Please design the gear that turns the main spindle of a robot cleaner's gearbox, and also passes drive on to its brushes. Heights are from the gear's underside, where it stands on a 3.6 mm collar of the spindle, a knurled 2 mm steel shaft.

One pinion drives it and an equal one is driven by it. Both are nylon, with 14 teeth, module 0.5, 20° pressure angle and a profile shift of +0.2. Their teeth span heights 0.3 to 4.0. The centres are 13.9 mm apart and open towards 14 under load. The ratio is 3 to 1.

A larger wheel sweeps to within 4.4 mm of the spindle's axis between heights 4.1 and 7.1. The gearbox cover is at 9.0, and the gear should keep the spindle from rising by more than about 0.3 mm. The side walls are 11.8 mm from the axis.

Speed is 93 rpm, and a stall brings 170 mN m. There is grease. We need 200,000 a year.

Three to one on 14 teeth means 42 teeth, 21 mm on the pitch circle. The pinions are shifted by +0.2, so I shift this gear by −0.2, which keeps the 14 mm working centres. Its roots are cut 0.1 mm deeper for the closer centres at rest.

At stall a tooth takes 170 / 10.5 = 16 N. With a 3 mm face that is about 30 N/mm² at the root, within what acetal carries. Acetal also runs better against the nylon pinions than nylon on nylon. At this volume it is moulded.

The teeth lie between 0.5 and 3.5 mm, inside the pinions' width and 0.6 mm below the large wheel. Above them only a hub of about 4.7 mm rises, well inside the 4.4 mm radius that the wheel leaves. The hub ends at 8.7, so it stops the spindle 0.3 mm short of the cover, and its length gives the press fit a long grip.

A ring-shaped recess 1.5 mm deep thins the web to match the rim, which helps the gear to cool round. The 1.94 mm bore has a lead-in at both ends.

CAD program (FreeCAD, mm):

```python
"""Spindle gear."""

import math
import FreeCAD as App
import Part
from FreeCAD import Vector

FINE_DRAFT = 0.6
WALL, PART_WALL = 1.6, 1.4  # large mouldings; small ones
PRESS, PLAY, LEAD_IN = 0.06, 0.2, 0.3  # on a diameter: pressed, running; chamfer at a bore
SHAFT_D = 2
WELL_Z = 29.6
MODULE, BACKLASH, SHIFT = 0.5, 0.07, 0.2
SPINDLE_TEETH = 42
CLOSER = PLAY / 2  # the spur gears' bores stand closer by this, as the load pushes their shafts apart
GEAR_W = 3
GEAR_RING = 0.5
GEAR_HUB_D = 4.8
FLOAT = 0.3
CASE_DEEP = 7.6
COVER_DEEP = 3.4
SPLIT_Z = WELL_Z + WALL + PART_WALL + CASE_DEEP
BEARING_H = 1.6
GEAR_Z = SPLIT_Z - CASE_DEEP + BEARING_H + PLAY
SPINDLE_GEAR_Z, GEAR_HUB_Z = GEAR_Z + PLAY, SPLIT_Z + COVER_DEEP - FLOAT


def polar(r, angle, z=0):
    return Vector(r * math.cos(math.radians(angle)), r * math.sin(math.radians(angle)), z)


def lean(height, angle):
    """How far a drafted wall leans over its height."""
    return abs(height) * math.tan(math.radians(angle))


def post(d, root_z, tip_z, draft=FINE_DRAFT):
    """A drafted round post, d across at its tip."""
    height = tip_z - root_z
    return Part.makeCone(d / 2 + lean(height, draft), d / 2, height, Vector(0, 0, root_z))


def half_tooth(r, teeth, module, shift=0.0):
    """Half the angle of an involute tooth at radius r, in degrees."""
    pressure, pitch_r = math.radians(20), module * teeth / 2
    here = math.acos(min(1, pitch_r * math.cos(pressure) / r))
    thick = module * (math.pi / 2 + 2 * shift * math.tan(pressure)) - BACKLASH
    return math.degrees(thick / 2 / pitch_r + math.tan(pressure) - pressure - math.tan(here) + here)


def spur_outline(teeth, shift, z):
    pitch_r = MODULE * teeth / 2
    root, tip = pitch_r + MODULE * (shift - 1.25) - CLOSER, pitch_r + MODULE * (shift + 1)
    foot = max(root, pitch_r * math.cos(math.radians(20)))
    flank = [(r, half_tooth(r, teeth, MODULE, shift)) for r in (foot, (foot + tip) / 2, tip)]
    wide, pitch = flank[0][1], 360 / teeth
    edges = []
    for k in range(teeth):
        mid = k * pitch
        rise = [polar(r, mid - half, z) for r, half in flank]
        fall = [polar(r, mid + half, z) for r, half in reversed(flank)]
        root_start, root_end = polar(root, mid + wide, z), polar(root, mid + pitch - wide, z)
        if foot > root:
            edges.append(Part.makeLine(polar(root, mid - wide, z), rise[0]))
        edges.append(Part.Arc(*rise).toShape())
        edges.append(Part.makeLine(rise[-1], fall[0]))
        edges.append(Part.Arc(*fall).toShape())
        if foot > root:
            edges.append(Part.makeLine(fall[-1], root_start))
        edges.append(Part.makeLine(root_start, root_end))
    return Part.Face(Part.Wire(edges))


def shaft_bore(low, high, fit=-PRESS, d=SHAFT_D):
    """A bore for a shaft, with a lead-in at both ends."""
    r = (d + fit) / 2
    bore = Part.makeCylinder(r, high - low - 2 * LEAD_IN, Vector(0, 0, low + LEAD_IN))
    return bore.multiFuse([
        Part.makeCone(r + LEAD_IN, r, LEAD_IN, Vector(0, 0, low)),
        Part.makeCone(r, r + LEAD_IN, LEAD_IN, Vector(0, 0, high - LEAD_IN)),
    ])


def core_out(inner, outer, face_z, floor_z):
    floor, depth = Vector(0, 0, floor_z), face_z - floor_z
    return Part.makeCone(outer - 0.1, outer, depth, floor).cut(Part.makeCone(inner + 0.1, inner, depth, floor))


gear = spur_outline(SPINDLE_TEETH, -SHIFT, GEAR_RING).extrude(Vector(0, 0, GEAR_W))
gear = gear.fuse(post(GEAR_HUB_D - 0.2, 0, GEAR_HUB_Z - SPINDLE_GEAR_Z)).removeSplitter()
gear = gear.cut(core_out(GEAR_HUB_D / 2 + 0.1, MODULE * SPINDLE_TEETH / 2 - 2, GEAR_RING + GEAR_W, GEAR_RING + GEAR_W / 2))
gear = gear.cut(shaft_bore(0, GEAR_HUB_Z - SPINDLE_GEAR_Z))

result = gear.removeSplitter()
Part.show(result)
```
